Two cables, 13 and 9 mm thick, enter a motor through a 64 x 28 mm window, and this part, used twice per motor and 6,000 times a year, closes the window and holds the cables against pull and twist. Their plugs are already fitted and cannot pass a closed hole; each cable wears a slit conductive rubber spool with a 19 mm waist 13 mm long between 22 mm rims, which must be squeezed and earthed. From the window's centre, the recess round it measures 100 x 46 mm, with M4 threads, seen from inside the motor with y up, at (40, 8) and (-40, -8) on pads 1.3 mm above its floor, and a 2 mm soft seal lies under the part.

Since the plugs stay on, the closure has to open across both cable entries. Splitting it along the line through their centres gives two halves, and if each has one tapped and one clear clamp hole, a half turn makes them fit each other. One die then serves both.

- **Plate:** each half is 2.5 mm thick, with one 4.5 mm hole for its M4 screw.
- **Saddle:** it reaches through the window, to 13 mm from the plate's outer face, which is the length of the spool's waist. Its bores widen with draft from 18 to about 18.5 mm and squeeze the 19 mm waist by 1 to 0.5 mm.
- **Spacing:** the bores are 23 mm apart, which leaves 1 mm between the 22 mm rims.
- **Ears:** at 26.5 mm to each side they take the M4 clamp screws, one in a clear hole and one in a thread about 6 mm long.

A380 is cast to shape and conducts to earth, provided that the bores are kept free of paint, and that a toothed lock washer under the head of each plate screw bites through the paint there. Only the split face is milled and the screw holes finished.

The model, in CadQuery:

```python
"""Gland cover. One of two like halves, split through both cable entries. They are closed round the arm's finished cables, and clamp them against pull and twist.
A film of non-setting flange sealant closes the split.
The origin is the window's centre, on the plate's outer face; z runs into the motor"""

import cadquery as cq

VOID_R = 1.5
CLEAR = {4: 4.5, 5: 5.5, 6: 6.6, 8: 9}
FLANGE_D = 235
ROOM_DRAFT = 1
COVER_DRAFT = 1.5
GLAND_PLATE = (96, 42, 2.5)
GLAND_R = 6
GLAND_SCREW_AT = (40, 8)
GROMMET_X = 11.5
GROMMET_D = 18
SADDLE_WALL, GLAND_L, GLAND_EAR, GLAND_CLAMP_X, GLAND_SPOT_D = 3.5, 13, (9, 6), 26.5, 8  # two M4 draw the halves of the gland cover shut on the grommets

GROMMETS_AT = [(-GROMMET_X, 0), (GROMMET_X, 0)]
GLAND_CLAMP_Z = (GLAND_PLATE[2] + GLAND_L) / 2
GLAND_SPOT_Y = GLAND_EAR[1] - 0.5


def gland_cover_casting():
    """The plate, with a twin saddle that reaches through the cover's window"""
    outline = cq.Sketch().rect(GLAND_PLATE[0], GLAND_PLATE[1]).vertices().fillet(GLAND_R).reset()
    saddle = (
        cq.Sketch()
        .push(GROMMETS_AT)
        .circle(GROMMET_D / 2 + SADDLE_WALL)
        .reset()
        .push([(-GLAND_CLAMP_X, 0), (GLAND_CLAMP_X, 0)])
        .rect(GLAND_EAR[0], 2 * GLAND_EAR[1])
        .reset()
        .clean()
        .vertices()
        .fillet(VOID_R)
        .reset()
    )
    plate = cq.Workplane("XY").placeSketch(outline).extrude(GLAND_PLATE[2], taper=COVER_DRAFT)
    saddles = cq.Workplane("XY").placeSketch(saddle).extrude(GLAND_L, taper=COVER_DRAFT)
    grommets = cq.Workplane("XY").pushPoints(GROMMETS_AT).circle(GROMMET_D / 2).extrude(GLAND_L, taper=-ROOM_DRAFT)
    screw = cq.Workplane("XY").pushPoints([GLAND_SCREW_AT]).circle(CLEAR[4] / 2).extrude(GLAND_PLATE[2], taper=-3)
    return plate.union(saddles).cut(grommets).cut(screw)


result = gland_cover_casting().cut(
    cq.Workplane("XY").box(FLANGE_D, FLANGE_D, FLANGE_D).translate((0, -FLANGE_D / 2, 0))
)
for x, d, y in ((-GLAND_CLAMP_X, 4, 0), (GLAND_CLAMP_X, CLEAR[4], 0), (GLAND_CLAMP_X, GLAND_SPOT_D, GLAND_SPOT_Y)):
    result = result.cut(
        cq.Workplane("XZ", origin=(x, y, GLAND_CLAMP_Z)).circle(d / 2).extrude(-GLAND_PLATE[1])
    )
```
